Two upright countershafts in a machine's gear drive, both 42 in diameter, each need a distance piece 91 long; with 60 machines a year that makes 120. On the first it keeps two pinions apart and is clamped with them by an M12 screw, at up to 40 kN. That shaft is lowered through the stacked parts with its keys already in, and these are 12 wide and stand 3 proud. On the second it stands on a gearbox's hollow shaft of 44.8 outside diameter, and bears only a pinion of about 8 kg. Nothing else comes within 55 of either shaft's axis. It turns in a dry, greasy space.

One piece can serve both shafts, since bore and length agree. It passes no torque, so plain S235 will do, turned and broached, and blackened against rust.

The outside is 60. Less the chamfers and the keyway, each end bears on about 1,090 mm², and 40 kN puts 37 MPa on it. On the gearbox the ring of contact is only 0.4 wide, but there it carries just the weight of the pinion.

A keyway 12 wide runs through the whole length. No key works in it: it lets the keyed shaft slide down through the spacer at assembly, with 0.3 free over the keys. Chamfers of 1 at both ends of the bore help the shaft to enter.

CAD program (CadQuery, mm):

```python
"""Pinion spacer."""

import cadquery as cq

SPACER_D = 60
SPACER_L = 91
COUNTER_D = 42
KEYS = {11: (4, 4, 2.5), 16: (5, 5, 3), 18: (6, 6, 3.5), 24: (8, 7, 4), 28: (8, 7, 4), 35: (10, 8, 5), 40: (12, 8, 5), 42: (12, 8, 5), 58: (12, 8, 5), 95: (20, 12, 7.5)}  # DIN 6885, but smaller at 58 and 95
KEYWAY_PLAY = 0.3  # over the key's back


def keyway_reach(bore):
    _, high, sunk = KEYS[bore]
    return bore / 2 + high - sunk + KEYWAY_PLAY


part = (
    cq.Workplane("XY")
    .circle(SPACER_D / 2)
    .circle(COUNTER_D / 2)
    .extrude(SPACER_L)
    .faces("<Z or >Z")
    .edges()
    .chamfer(1)
)

keyway = cq.Workplane("XY").box(
    keyway_reach(COUNTER_D), KEYS[COUNTER_D][0], SPACER_L, centered=(False, True, False)
)

result = part.cut(keyway)
```
